This part is the tool flange of a heavy robot: it bolts under the last reducer and offers a standard face, ISO 9409-1-200, to the tool. That means 250 across, a 125 centring recess, a 12 mm pin hole at 0° and eleven M12 on a circle of 200 at the other multiples of 30°.

From the reducer's face downward, with angles anticlockwise as seen from above: it has a recess of 100, 8 deep. On a circle of 152 it has M12 threads every 30° from 135°, but a 12 mm pin at 285° and no thread at 105°. There, at radius 62, is its oil outlet, 8 in diameter, which must be drained from outside with the tool on; a 12 x 2 O-ring round it, in the reducer's face, seals on the disc. A 10 mm gauge pin comes in radially at 90°, 14 below the reducer's face, to mark zero.

Torque peaks at 3,500 N m and the tool tilts it with 3,500. Oil mist. 150 a year.

Both faces must be true to one axis, so the disc is turned from C45, with the 125 recess on one side and a 99.95 spigot on the other. Drilling follows.

Ten M12 screws hold it by friction: 10 x 40 kN x 0.15 x 0.076 m = 4,560 N m, above the peak. Their heads sink 13 into the tool face, so the tool seats flat. The reducer's pin enters a slot that points at the centre. The spigot alone centres the disc; the pin only keeps it from turning.

The thickness of 28 leaves 15 under the screw heads. It also houses the drain: an 8 mm hole from the rim at 105° meets one from the reducer's outlet, and an R1/4 taper plug closes it. No screw stands in its way there.

At 90° a reamed 10 mm hole in the rim, 12 deep, takes the gauge pin. It stops short of the M12 thread behind it.

CAD program (build123d, mm):

```python
"""Turning disc. The tool face is z = 0 and looks down; the reducer's face is z = 28."""

import math
from typing import NamedTuple
from build123d import *

SLIP = 0.05
G14, G18, M16_FINE, M36_FINE = 13.16, 9.73, 15.97, 35.97  # major diameters: ISO 228 pipe threads, M16x1.5 and M36x1.5
PITCH = {3: 0.5, 4: 0.7, 5: 0.8, 6: 1, 8: 1.25, 10: 1.5, 12: 1.75, 16: 2, 20: 2.5, 24: 3, 80: 2, G14: 1.337, G18: 0.907, M16_FINE: 1.5, M36_FINE: 1.5}
CLEAR = {3: 3.4, 4: 4.5, 5: 5.5, 6: 6.6, 8: 9, 10: 11, 12: 13.5, 16: 17.5, 20: 22, 24: 26}  # ISO 273, medium
SINK = {5: (10, 5.5), 6: (11, 7), 8: (15, 9), 10: (18, 11), 12: (20, 13), 16: (26, 17)}  # counterbores for ISO 4762
BOTH = (-1, 1)


def polar(length, angle):
    return length * math.cos(math.radians(angle)), length * math.sin(math.radians(angle))


def ring_of(pcd, count, start=0):
    return [polar(pcd / 2, start + 360 * k / count) for k in range(count)]


def top(z, x=0, y=0):
    return Plane((x, y, z), (1, 0, 0), (0, 0, 1))


def under(z, x=0, y=0):
    return Plane((x, y, z), (1, 0, 0), (0, 0, -1))


def radial(r, angle, z):
    """A face that looks away from the z axis."""
    return Plane((*polar(r, angle), z), (0, 0, 1), (*polar(1, angle), 0))


def core_drill(d):
    return round(d - PITCH[d] + 0.001, 1)


def run_out(d):
    return 3 * PITCH[d]


def half_section(points):
    """A face from points (r, z); a third number is the radius of the arc that leads to that point, negative for a fillet."""
    edges = []
    for (r0, z0, *_), (r1, z1, *arc) in zip(points, points[1:] + points[:1]):
        a, b = Vector(r0, 0, z0), Vector(r1, 0, z1)
        crown = arc and Vector(z1 - z0, 0, r0 - r1).normalized() * arc[0] * (1 - math.sqrt(1 - ((b - a).length / 2 / arc[0]) ** 2))
        edges += [Edge.make_three_point_arc(a, (a + b) / 2 + crown, b) if arc else Edge.make_line(a, b)] if a != b else []
    return Face(Wire(edges))


def spun(points):
    return Solid.revolve(half_section(points), 360, Axis.Z)


class Holes(NamedTuple):
    """Holes that go into a face. kind: drilled, flat (a flat floor), tapped or reamed; sink: a counterbore's diameter and depth; point: the drill's angle."""
    plane: Plane
    points: list
    d: float
    depth: float
    kind: str = "drilled"
    sink: tuple = ()
    point: float = 140

    def places(self, lift=0):
        return [self.plane.location * Pos(*p, lift) for p in self.points]

    def seats(self):
        return self.places(-self.sink[1] if self.sink else 0)

    def tools(self):
        r, deep, cone = self.d / 2, self.depth, 1 / math.tan(math.radians(self.point / 2))
        mouth = [(self.sink[0] / 2, 0), (self.sink[0] / 2, -self.sink[1]), (r, -self.sink[1])] if self.sink else [(r, 0)]
        if self.kind in ("tapped", "reamed"):
            core, past = (core_drill(self.d) / 2, run_out(self.d)) if self.kind == "tapped" else (r - 0.04, 1)
            floor = [(core, -deep), (core, -deep - past), (0, -deep - past - cone * core)]
        else:
            floor = [(0, -deep - cone * r * (self.kind == "drilled"))]
        tool = spun([(0, 0), *mouth, (r, -deep), *floor])
        return [place * tool for place in self.places()]


class Slots(NamedTuple):
    """Milled slots for dowels of diameter d. They point at the pilot or dowel that centres the piece, so that they only keep it from turning."""
    plane: Plane
    points: list
    d: float
    depth: float
    toward: tuple = (0, 0)

    def outlines(self):
        ways = [(Vector(p), (Vector(self.toward) - Vector(p)).normalized() * SLOT_ROOM) for p in self.points]
        return [self.plane * belt_line([(p.X + s * way.X, p.Y + s * way.Y, (self.d + SLIP) / 2) for s in BOTH]) for p, way in ways]

    def tools(self):
        return [Solid.extrude(Face(outline), self.plane.z_dir * -self.depth) for outline in self.outlines()]


def machine(*groups):
    """Cuts features, or named sets of them, out of the part that is being built."""
    tools = [tool for group in groups for feature in (group.values() if isinstance(group, dict) else [group]) for tool in feature.tools()]
    if tools:
        add(tools, mode=Mode.SUBTRACT)


def tapped(plane, d, depth, points=((0, 0),)):
    return Holes(plane, list(points), d, depth, "tapped")


def through(plane, screw, thick, points=((0, 0),), sunk=False):
    return Holes(plane, list(points), CLEAR[screw], thick + 0.5, "drilled", SINK[screw] if sunk else ())


def reamed(plane, d, depth, points=((0, 0),)):
    return Holes(plane, list(points), d, depth, "reamed", point=118)


def dowelled(plane, dowel, points=((0, 0),)):
    """Holes for one half of a dowel (diameter, length)."""
    return reamed(plane, dowel[0], dowel[1] / 2 + 1, points)


def drilled(plane, d, depth, points=((0, 0),)):
    return Holes(plane, list(points), d, depth, point=118)


def stepped(z, *steps, lead=0.8, inside=False):
    """The outline (r, z) of a shaft or a bore from its steps (diameter, length), with its edges chamfered. A third word marks a groove or a thread's relief."""
    way, out = 1 if inside else -1, []
    for k, (d, length, *_) in enumerate(steps):
        first, last = [not 0 <= j < len(steps) or (steps[j][0] - d) * way > (6 if steps[j][2:] else 2 * lead + 0.1) for j in (k - 1, k + 1)]
        out += [(d / 2 + way * lead, z), (d / 2, z + lead)] if first else [(d / 2, z)]
        z += length
        out += [(d / 2, z - lead), (d / 2 + way * lead, z)] if last else [(d / 2, z)]
    return out


def bored(z, *steps, lead=0.8):
    return stepped(z, *steps, lead=lead, inside=True)


class Round(NamedTuple):
    """A turned piece about z."""
    outer: list
    inner: list = []

    def section(self):
        return half_section(self.outer + (self.inner or [(0, self.outer[0][1]), (0, self.outer[-1][1])])[::-1])


def belt_line(circles, inset=0):
    """The outline that runs anticlockwise round circles (x, y, r); a negative r is a hollow."""
    wheels = [(Vector(x, y), r - inset) for x, y, r in circles]
    pairs = list(zip(wheels, wheels[1:] + wheels[:1]))
    ways = [math.degrees(math.atan2((b - a).Y, (b - a).X) - math.acos((ra - rb) / (b - a).length)) for (a, ra), (b, rb) in pairs]
    edges = []
    for ((a, ra), (b, rb)), way, onward in zip(pairs, ways, ways[1:] + ways[:1]):
        wrap = (onward - way) % 360 - 360 * (rb < 0)
        edges += [Edge.make_line(a + Vector(*polar(ra, way)), b + Vector(*polar(rb, way))), Edge.make_three_point_arc(*(b + Vector(*polar(rb, way + wrap * t)) for t in (0, 0.5, 1)))]
    return Wire(edges)


PILOT_D, PILOT_H = 100, 6  # the spigot that centres the disc in the reducer's recess
TOOL_DOWEL = (12, 24)
SLOT_ROOM = 1  # a dowel's, each way along its slot
MARK_D = 10  # each axis is mastered with a gauge pin through two reamed holes, which line up at its zero
DRAIN_D = 8


def turned(shape, *features):
    with BuildPart() as piece:
        revolve(shape.section())
        machine(*features)
    return piece.part


WRIST_DRAIN_R, WRIST_DRAIN_WAY, WRIST_CARRIER_PCD = 62, 105, 152  # the drain and a dowel take the places of two of twelve screws
WRIST_CARRIER_BOLTS, WRIST_CARRIER_DOWEL = [p for k, p in enumerate(ring_of(WRIST_CARRIER_PCD, 12, -WRIST_DRAIN_WAY)) if k % 6], [polar(-WRIST_CARRIER_PCD / 2, WRIST_DRAIN_WAY)]
DISC_MARK_Z = 14
DISC_D, DISC_T, TOOL_PILOT_D, TOOL_BOLTS, TOOL_DOWEL_AT = 250, 28, 125, ring_of(200, 12)[1:], ring_of(200, 12)[:1]
TURNING_DISC = Round(stepped(0, (DISC_D, DISC_T), (PILOT_D - SLIP, PILOT_H)), bored(0, (TOOL_PILOT_D, PILOT_H + 2), (60, DISC_T - 2)))
DISC_HOLES = {"carrier bolts": through(under(0), 12, DISC_T, WRIST_CARRIER_BOLTS, True), "dowel": dowelled(under(0), TOOL_DOWEL, TOOL_DOWEL_AT), "carrier dowel": Slots(top(DISC_T), WRIST_CARRIER_DOWEL, TOOL_DOWEL[0], DISC_T)}
WRIST_DRAIN = radial(DISC_D / 2, WRIST_DRAIN_WAY, 16)
DISC_JIG = {"tool threads": tapped(under(0), 12, DISC_T + 4, TOOL_BOLTS), "mastering hole": reamed(radial(DISC_D / 2, 90, DISC_MARK_Z), MARK_D, 12),
            "drain plug": tapped(WRIST_DRAIN, G14, 13), "drain": drilled(WRIST_DRAIN, DRAIN_D, DISC_D / 2 - WRIST_DRAIN_R + 1), "sump": drilled(top(DISC_T), DRAIN_D, 14, [polar(WRIST_DRAIN_R, WRIST_DRAIN_WAY)])}

result = turned(TURNING_DISC, DISC_HOLES, DISC_JIG)
```
